Holds the bearings of a pivot between a robot's end plate and its beam, and limits the swing to 40 degrees each way.

- Datum: the plate's face toward the beam; plus is through the plate.
- Plate: 5 mm thick, with a 54 mm bore. On a 72 mm circle it has M5 screw holes at 75, 135 and 195 degrees, countersunk on the far side, and at 247 and 293 degrees, where threads in the gear case lie behind.
- Bearings: two bushes, 40 mm inside, 44 mm outside and 20 mm long, each with a 52 x 2 mm flange outermost.
- Beam: its head's face is at -12.2. An 8 mm pin at 0 degrees on a 36 mm radius stands out to -4.2.
- Loads: 90 N m of tilting, 320 N along the axis.
- Dust and rain; 1,000 a year.

The tilting moment sets the length. With 44 mm from end to end, the bushes' centres lie 26 mm apart and carry 90 / 0.026 = 3.5 kN each. That is 4.8 MPa on 40 x 18 mm, modest for a slow polymer bush.

The part is turned from 6061-T6 bar. Its 53.94 mm body centres in the plate, and an 88 x 10 mm flange bears on it.

Three flange holes are threaded for screws from the far side. The other two are countersunk on the beam side, so long screws pass through flange and plate into the gear case and tie all three together.

An arc slot, 8.4 mm wide and 7 deep, is milled into the flange. The pin meets its ends at 40 degrees and keeps 1.2 mm above its floor.

The model, in build123d:

```python
"""Swivel housing."""

import math
from build123d import *

SWIVEL_SWING = 40
EDGE_BREAK = 0.5
SLIP = 0.03  # taken off the radius of a shaft or pilot that slides into its bore
CLEAR = {3: 3.4, 4: 4.5, 5: 5.5, 6: 6.6, 8: 9}
SUNK_HEAD = {4: 8.96, 5: 11.2, 6: 13.44}
TIE_ANGLES = (247, 293)  # the two screws into the gear case lie under the beam, on the swivel's screw circle: the robot's weight passes there from the case to the beam
BUSH_D = 44
SWIVEL_D, SWIVEL_L, SWIVEL_FLANGE, SWIVEL_FLANGE_T = 54, 34, 88, 10
SWIVEL_CIRCLE, SWIVEL_ANGLES = 72, (75, 135, 195)
STOP_PIN_D = 8
STOP_SLOT_W = 8.4
STOP_SLOT_DEEP = 7
HANGING = (Align.CENTER, Align.CENTER, Align.MAX)


def polar(radius, angle, centre=(0, 0)):
    return centre[0] + radius * math.cos(math.radians(angle)), centre[1] + radius * math.sin(math.radians(angle))


SWIVEL_TAPS, SWIVEL_TIES = [[polar(SWIVEL_CIRCLE / 2, a) for a in angles] for angles in (SWIVEL_ANGLES, TIE_ANGLES)]


def half_section(points):
    """A turned piece's half section, from (radius, z) points."""
    with BuildSketch(Plane.XZ) as section:
        with BuildLine():
            Polyline(*points, close=True)
        make_face()
    return section.sketch


def drill(d, depth):
    Cylinder(d / 2, depth, align=HANGING, mode=Mode.SUBTRACT)


def countersink(d, depth):
    drill(CLEAR[d], depth)
    Cone(CLEAR[d] / 2, SUNK_HEAD[d] / 2, (SUNK_HEAD[d] - CLEAR[d]) / 2, align=HANGING, mode=Mode.SUBTRACT)


def swivel_profile():
    """The swivel housing's outside and its bore, each from the flange to the tip."""
    c, body, r = EDGE_BREAK, (SWIVEL_D - 2 * SLIP) / 2, BUSH_D / 2
    outside = [(SWIVEL_FLANGE / 2 - c, -SWIVEL_FLANGE_T), (SWIVEL_FLANGE / 2, c - SWIVEL_FLANGE_T), (SWIVEL_FLANGE / 2, 0), (body, 0), (body, SWIVEL_L - c), (body - c, SWIVEL_L)]
    return outside, [(r + c, -SWIVEL_FLANGE_T), (r, c - SWIVEL_FLANGE_T), (r, SWIVEL_L - c), (r + c, SWIVEL_L)]


def stop_arc():
    """The middle of the slot in which the stop pin runs; the pin meets its ends at full swing."""
    half = SWIVEL_SWING - math.degrees((STOP_SLOT_W - STOP_PIN_D) / SWIVEL_CIRCLE) + 0.05
    return Edge.make_circle(SWIVEL_CIRCLE / 2, start_angle=-half, end_angle=half)


def stop_slot():
    with BuildSketch() as slot:
        SlotArc(stop_arc(), STOP_SLOT_W)
    return slot.sketch


outside, bore = swivel_profile()
with BuildPart() as housing:
    revolve(half_section(outside + bore[::-1]), Axis.Z)
    with Locations(*SWIVEL_TAPS):
        drill(5, SWIVEL_FLANGE_T)
    with Locations(*[Location((x, y, -SWIVEL_FLANGE_T), (180, 0, 0)) for x, y in SWIVEL_TIES]):  # these screws go on through the plate into the gear case
        countersink(5, SWIVEL_FLANGE_T)
    extrude(Plane.XY.offset(-SWIVEL_FLANGE_T) * stop_slot(), STOP_SLOT_DEEP, dir=(0, 0, 1), mode=Mode.SUBTRACT)

result = housing.part
```
